The robot's head is a hollow shell in two halves, front and back, that meet on a plane through both ears. Each ear is a separate coloured cap, like a headphone.

Measured from the head's centre along the ear's axis:
- The opening is 35.4 mm across, half of it in each shell.
- Inside, a wall crosses the opening at 46 to 46.2 mm. Between it and the inside of the shell there is a gap of about 1.7 mm at 19 mm radius; at 47.5 mm out, the hollow is 19.9 mm in radius.
- The cap must survive a 90 N pull outwards.
- The joint should need no extra work on the line.
- One part for both ears, 400,000 a year.

Since the head closes round the ear anyway, the head can hold it. A flange 38.4 mm across and 1.1 mm thick lies in the gap behind the opening, so the cap needs neither screw nor cement. The flange overlaps the opening by 1.5 mm all round. A 90 N pull shears it over π × 35 × 1.1 = 121 mm², less than 1 MPa.

Above the flange the cap is 35 mm across, which leaves 0.2 mm all round in the opening. It rounds in to a step and ends in a shallow dome 13.9 mm above its foot. It is hollow with walls of about 1.5 mm, because a solid knob would sink and cool slowly.

The piece is round, so either ear takes it. It is moulded in blue ABS and pulls straight off its core; the sides lean about 1°. The gate is on the flange, where the head hides it.

CAD program (OpenSCAD, mm):

```openscad
// Ear cap. Its foot lies at z = 0, which is 46.4 mm from the head's centre; z points out of the head along the ear's axis.

$fn = 96;

THIN = 1.5;
EAR_RADIUS = 17.5;
EAR_FOOT = 46.4;
EAR_TIP = 60.3;
EAR_FLANGE = [1.7, 1.1];  // trapped in the seam
STEPS = 24;  // segments per curve

r = EAR_RADIUS;
top = EAR_TIP - EAR_FOOT;

// A parabola from a through b to c, without its first point.
function curve(a, b, c) =
    let (u = norm(b - a) / (norm(b - a) + norm(c - b)))
    [for (i = [1:STEPS])
        let (t = i / STEPS)
        a * (t - u) * (t - 1) / u
        + b * t * (t - 1) / (u * (u - 1))
        + c * t * (t - u) / (1 - u)];

// A spherical cap's arc between its rim and its pole on the axis, without its first point.
function cap(a, b) =
    let (
        pole = max(a[1], b[1]),
        radius = pow(norm(b - a), 2) / (2 * abs(b[1] - a[1])),
        start = asin(a[0] / radius),
        end = asin(b[0] / radius)
    )
    [for (i = [1:STEPS])
        let (angle = start + (end - start) * i / STEPS)
        [radius * sin(angle), pole - radius * (1 - cos(angle))]];

module ear() {
    rotate_extrude()
        polygon(concat(
            [
                [r - THIN, 0],
                [r + EAR_FLANGE[0], 0],
                [r + EAR_FLANGE[0], EAR_FLANGE[1]],
                [r, EAR_FLANGE[1]],
                [r - 0.1, 5.8]
            ],
            curve([r - 0.1, 5.8], [r - 1.4, 8.2], [13.6, 10]),
            [[13, 10]],
            cap([13, 10], [0, top]),
            [[0, top - THIN]],
            cap([0, top - THIN], [13, 8.5]),
            curve([13, 8.5], [r - 2.6, 7.2], [r - THIN - 0.1, 5.5])
        ));
}

ear();
```
